A glazed door for an equipment rack. Datum: the hinge pin and the ground; x toward the free edge, y into the rack, z up, in mm.

- Rack front: y 12, x 10 to 610, z 0 to 1,281.
- Three hinge leaves end at x 12, at z 136, 620 and 1,102, and are fixed for good.
- Glass 460 x 1,093 x 4, 5 kg, centred at x 310, z 638. It is glued behind the door's face, and has a round notch of 56 for the knob.
- Knob at x 532, z 690, with a 16 mm shank.
- A round magnet of 20 on the rack, at x 590, z 790, reaches out to y -8 and holds the door shut.
- As much view of the equipment as possible.
- 120 a year.

The magnet calls for steel, and so do the welded hinges. The door is one piece of 1.52 mm DC01, 596 x 1,205 mm, with all four edges folded back to a depth of 20 mm. The folds stiffen the narrow frame that is left round the glass.

The window is 440 x 1,069 mm. It leaves the glass a glued edge of 10 mm at the sides and 12 mm above and below.

The window's edge at x 530 would run almost through the middle of the knob. A rounded ear of 40 mm radius therefore stays there, with a 17 mm hole for the shank.

With the face's back at y -8.5, the shut door stands half a millimetre short of the magnet, close enough to be held.

The part in CadQuery (millimetres):

```python
"""Front door."""

import math
import cadquery as cq

RACK_T = 1.52
DOOR = (596, 1205)
DOOR_FOOT = 36
DOOR_DEPTH = 20
DOOR_BORDER = 68
KNOB_AT = (532, 690)

DOOR_EDGE = 12  # from the hinge pin
DOOR_MIDDLE = (DOOR_EDGE + DOOR[0] / 2, DOOR_FOOT + DOOR[1] / 2)


def side(y):
    """Workplane in x and z; it is extruded toward -y."""
    return cq.Workplane("XZ", origin=(0, y, 0))


def flange(at, out, length):
    """A bend and its plain flange, centred on at, which is on the outer skin where the bend begins."""
    out = cq.Vector(*out)
    bend = 2 * RACK_T
    s = math.sqrt(0.5)
    return (
        cq.Workplane(cq.Plane(origin=at, xDir=out, normal=out.cross(cq.Vector(0, 1, 0))))
        .moveTo(0, 0)
        .threePointArc((bend * s, bend - bend * s), (bend, bend))
        .lineTo(bend, DOOR_DEPTH)
        .lineTo(RACK_T, DOOR_DEPTH)
        .lineTo(RACK_T, bend)
        .threePointArc((RACK_T * s, bend - RACK_T * s), (0, RACK_T))
        .close()
        .extrude(length / 2, both=True)
    )


def rack_door(glazed, relief=0.5):
    """The hinge pin is the z axis."""
    bend = 2 * RACK_T
    w, h = DOOR[0] - 2 * bend, DOOR[1] - 2 * bend
    x, z = DOOR_MIDDLE
    back = RACK_T - DOOR_DEPTH / 2
    door = side(back).center(x, z).rect(w, h).extrude(RACK_T)
    door = door.cut(side(back).center(*KNOB_AT).circle(17 / 2).extrude(RACK_T))
    if glazed:
        window = (
            side(back)
            .center(x, z)
            .rect(DOOR[0] - 2 * DOOR_BORDER - 20, DOOR[1] - 2 * DOOR_BORDER)
            .extrude(RACK_T)
            .edges("|Y")
            .fillet(4)
        )
        door = door.cut(window.cut(side(back).center(*KNOB_AT).circle(80 / 2).extrude(RACK_T)))

    # Four plain flanges round the panel
    front = -DOOR_DEPTH / 2
    for i in (-1, 1):
        door = door.union(flange((x + i * w / 2, front, z), (i, 0, 0), h - 2 * relief))
        door = door.union(flange((x, front, z + i * h / 2), (0, 0, i), w - 2 * relief))
    return door


result = rack_door(True)
```
